A soft-pouch battery, 20 x 20 x 7 mm and 4.3 g, hangs in the belly of a toy quadcopter. This part supports it from below, while another part presses on it from above.

- Gap from the belly's floor to the pouch: 2.9 mm. It shrinks if the pouch swells with age.
- The floor is slotted for cooling, except for a strip 5 mm wide under the middle of the pouch. Most of the slots must stay open.
- The pouch must not rattle in flight or landing, and nothing hard may press on it.
- The part has to stay on the pouch during assembly.
- 200,000 a year.

Foam does the whole job: it fills the gap, pushes gently, and yields if the pouch grows. A self-adhesive sheet 4 mm thick is squeezed to 2.9 mm, about 27 %. That keeps it in contact without loading the pouch hard.

The pad is only 6 x 6 mm. It stands on the solid strip and overlaps the slots by half a millimetre on each side, so air still reaches about nine tenths of the pouch's underside. Corners of 1 mm radius are less apt to peel than sharp ones. With a plain outline and one thickness, a single die cut makes it.

CAD program (FreeCAD, mm):

```python
"""Lower pad."""

import FreeCAD as App
import Part
from FreeCAD import Vector

PAD_W = 6
PAD_R = 1
LOWER_PAD_T = 4
thickness = LOWER_PAD_T

pad = Part.makeBox(PAD_W, PAD_W, thickness, Vector(-PAD_W / 2, -PAD_W / 2, 0))
corners = [
    e for e in pad.Edges
    if e.BoundBox.ZLength > thickness / 2
]
pad = pad.makeFillet(PAD_R, corners)

result = pad
Part.show(result)
```
